This is the innermost, moving member of a telescopic column that lifts a robot arm. Take the lower end and the column's axis as datum.

End plates close it at 0 and 1,198 mm. Two profile rails, 23 wide and 1,160 long, lie back to back on opposite sides with their bases 78 mm apart. They start at 5 mm, must be parallel, and take M6 screws every 60 mm, the first 40 from the rail's end; 9 mm of rail is under each head. The next tube outside has a clear inside of 148 mm across the rails by 108 the other way.

When lowered, a 32 mm lifting screw stands inside it, and a 50 mm nut enters the lowest 23 mm.

Fully raised, 940 mm stand free above the middle of the upper guide blocks, with 0.8 kN m of bending at the top. The top may tilt by 3 mrad. Make 40 a year.

Stiffness rules here, not strength. I saw an 80 × 100 mm S355 box section with a 6 mm wall to 1,198 mm. Allowing for its corners and the milled seats, its second moment across the 80 mm side is about 1.74 × 10⁶ mm⁴. The tilt is then 800,000 × 940 / (210,000 × 1.74 × 10⁶) = 2.1 mrad, and the stress only about 20 MPa.

The 100 mm side leaves 4 mm to the outer tube on each flank. The inside, 68 × 88, clears screw and nut.

Welding on the end plates bends the tube, so it is straightened and the rail seats are milled afterwards, 1 mm deep, which brings the bases to 78 mm. Each seat is 26 mm wide, and both rails are pushed against the edge toward the same flank, which makes them parallel. The 38 M6 threads go through the remaining 5 mm of wall, and M6 × 14 screws fill them.

CAD program (build123d, mm):

```python
"""Inner stage. z counts from the floor, with the column lowered: the tube's lower end is at z = 530."""

from types import SimpleNamespace as Sizes
from build123d import *

STROKE = 800
WALL = 6
RAIL_L = 1160
RAIL_PITCH = 60
RAIL_W = 23
BLOCK_L = 82.6
RAIL_ZS = (500, 535)
RAIL_SPARE = 14
RAIL_SEAT, SEAT_W, SEAT_R = 1, 26, 4  # milled in the straightened, welded stage, both to one reference edge
INNER = Sizes(w=80, h=100, low=530, high=1728)
MIDDLE = Sizes(w=160, h=120, low=488, high=1722, block=RAIL_ZS[1] + STROKE + RAIL_SPARE + BLOCK_L / 2)
DOWN = (Align.CENTER, Align.CENTER, Align.MAX)
FLIP = Rot(180, 0, 0)


def facing(x, y, z, way):
    """A place whose z points along way, one of "+x", "-x", "+y", "-y", "+z", "-z"."""
    return Pos(x, y, z) * {"+x": Rot(0, 90, 0), "-x": Rot(0, -90, 0), "+y": Rot(-90, 0, 0), "-y": Rot(90, 0, 0), "+z": Rot(0, 0, 0), "-z": FLIP}[way]


def within(frames, places):
    return [frame * at for frame in frames for at in places]


def drill(places, d, depth):
    """Holes that go in against each place's z."""
    with Locations(*places):
        Cylinder(d / 2, depth, align=DOWN, mode=Mode.SUBTRACT)


def box_section(w, h, wall):
    with BuildSketch() as hollow:
        RectangleRounded(w, h, 2 * wall)
        RectangleRounded(w - 2 * wall, h - 2 * wall, wall, mode=Mode.SUBTRACT)
    return hollow.sketch


HALVES = [Rot(0, 0, 0), Rot(0, 0, 180)]
RAIL_HOLES = [Pos(0, y) for y in range(40, RAIL_L, RAIL_PITCH)]
ON_Y = [half * facing(0, RAIL_SEAT - MIDDLE.h / 2, 0, "-y") for half in HALVES]  # rail seats: y up, z outward
ON_X = [half * Rot(0, 0, 90) * facing(0, RAIL_SEAT - INNER.w / 2, 0, "-y") for half in HALVES]
MIDDLE_RAILS, INNER_RAILS = ([seat * Pos(0, z) for seat in seats] for seats, z in zip((ON_Y, ON_X), RAIL_ZS))


def stage_tube(stage):
    return extrude(Pos(0, 0, stage.low) * box_section(stage.w, stage.h, WALL), amount=stage.high - stage.low)


def seat_outlines(rails):
    """The two rails' pockets. Each rail is pushed against the long side that lies toward the same flank of the tube."""
    aside = (SEAT_W - RAIL_W) / 2
    with BuildSketch(*(Plane(rail * Pos(s * aside, RAIL_L / 2)) for rail, s in zip(rails, (1, -1)))) as seats:
        RectangleRounded(SEAT_W, RAIL_L + 2 * SEAT_R, SEAT_R)
    return seats.sketch


with BuildPart() as stage:
    stage_tube(INNER)
    extrude(seat_outlines(INNER_RAILS), amount=RAIL_SEAT, mode=Mode.SUBTRACT)
    drill(within(INNER_RAILS, RAIL_HOLES), 6, WALL)

result = stage.part
```
